- Gives metal to remove when a servo rotor is balanced, one at each end of its magnets.
- Shaft seat: 15.03 mm across. The front ring fills the 3 mm between a 21 mm shaft shoulder and the rotor core; the rear seat runs 3.5 mm past the core.
- Magnets: their ends lie 0.1 mm from the ring, between 10.5 and 14.3 mm from the axis. The ring must not draw their flux.
- Room outside: a fixed 30.4 mm bore.
- Speed 8,000 rpm; rotor temperature well above 100 °C.
- 20,000 a year.

A steel ring beside the magnets would short their flux from pole to pole, so this one is brass. C360 turns and drills cleanly, which matters because each ring is spot-drilled on the balancing machine as its rotor needs.

It is 26 mm across and 3 mm thick, about 9 g. That diameter puts the metal well out from the axis, covers most of each magnet's end and leaves 2.2 mm to the fixed bore.

Brass grows more than steel when it warms, and a press fit would slacken. So the bore is 15.07 mm, 0.04 mm over the shaft, and the ring is bonded on. All edges have a 0.3 mm chamfer.

The model, in FreeCAD:

```python
"""Balancing ring."""

import FreeCAD as App
import Part
from FreeCAD import Vector

CORE_FIT = 0.03
CORE_SEAT_D = 15
RING_D, RING_T, RING_PLAY, EDGE = 26, 3, 0.04, 0.3  # the brass rings are bonded: heat would loosen a press fit
RING_BORE = CORE_SEAT_D + CORE_FIT + RING_PLAY


def bush(bore, d, length, edge):
    """The half section of a ring with all four edges chamfered."""
    r_in, r_out = bore / 2, d / 2
    points = [
        Vector(r_in + edge, 0, 0),
        Vector(r_out - edge, 0, 0),
        Vector(r_out, 0, edge),
        Vector(r_out, 0, length - edge),
        Vector(r_out - edge, 0, length),
        Vector(r_in + edge, 0, length),
        Vector(r_in, 0, length - edge),
        Vector(r_in, 0, edge),
    ]
    return Part.Face(Part.makePolygon(points + points[:1]))


ring = bush(RING_BORE, RING_D, RING_T, EDGE).revolve(Vector(0, 0, 0), Vector(0, 0, 1), 360)

result = ring
Part.show(result)
```
